Shelf brackets in an incubator hook into upright supports on the chamber's side walls, two supports per wall, 320 mm apart. Design that support.

The wall is flat 0.76 mm stainless 304. The face that the brackets lean on must stand 10 mm off it. Bearing edges for the hooks start 138 mm above the chamber floor and go up to 713 mm, in steps of 30 mm or less.

Each hook is 1.21 mm thick. Its neck is just under 12 mm high, and behind the face it reaches 5 mm in and 16 mm above its bearing edge. It is tilted in, and must not lift out once level.

A full shelf weighs 161 N. Drawn out 200 mm, it puts 161 / 2 x 360 / 320 = 91 N on one front hook and lifts the rear one with 10 N. There are three shelves.

The chamber is damp and wiped with ethanol. We need 4,000 a year.

Hooks need free space behind the face, which a flat strip on the wall can't give. A hat section does: its 22 mm crown stands 10 mm off the wall and leaves 8.8 mm behind the sheet for hooks that reach in 5 mm. The two feet lie flat on the wall outside the crown, where a spot welder reaches them.

The sheet is 1.21 mm 304, the same metal as the wall, so it welds well and needs no coating. It is laser cut and folded.

There are 24 slots at 25 mm pitch, which covers the 575 mm range. Each is 3 mm wide, for easy entry of a 1.21 mm hook. At 13 mm high it leaves only about 1 mm over the neck, so a level hook can't rise out.

One hook bears on 1.21 x 1.21 mm: 91 / 1.46 = 62 MPa, well below the roughly 210 MPa proof stress. Webs of 12 mm remain between the slots.

CAD program (CadQuery, mm):

```python
"""Rail. A hat section: its crown on x = 0, the lowest slot's sill on z = 0."""

import math

import cadquery as cq

T_STIFF = 1.21
RAIL_W = 22
RAIL_H = 10
RAIL_FOOT = 11
RAIL_SLOT, RAIL_PITCH, RAIL_SLOTS = (3, 13), 25, 24

y, span = RAIL_W / 2, (-35, RAIL_SLOTS * RAIL_PITCH)

# One half of the section, from the foot's tip in to the crown and back out
inner = [(RAIL_H, y + RAIL_FOOT), (RAIL_H, y - T_STIFF), (T_STIFF, y - T_STIFF)]
outer = [(0, y), (RAIL_H - T_STIFF, y), (RAIL_H - T_STIFF, y + RAIL_FOOT)]
half = inner[::-1] + outer[::-1]
section = half + [(px, -py) for px, py in reversed(half)]

rail = (
    cq.Workplane("XY")
    .workplane(offset=span[0])
    .polyline(section)
    .close()
    .extrude(span[1] - span[0])
)

# Bends: the outside corners at twice the sheet's thickness, the inside ones at once
bends = [
    ([outer[0], inner[1]], 2 * T_STIFF),
    ([inner[2], outer[1]], T_STIFF),
]
for corners, radius in bends:
    rail = (
        rail.edges("|Z")
        .filter(
            lambda e: any(
                math.hypot(e.Center().x - cx, abs(e.Center().y) - cy) < 0.01
                for cx, cy in corners
            )
        )
        .fillet(radius)
    )

slots = (
    cq.Workplane("YZ")
    .pushPoints([(0, k * RAIL_PITCH + RAIL_SLOT[1] / 2) for k in range(RAIL_SLOTS)])
    .rect(*RAIL_SLOT)
    .extrude(T_STIFF)
)

result = rail.cut(slots)
```
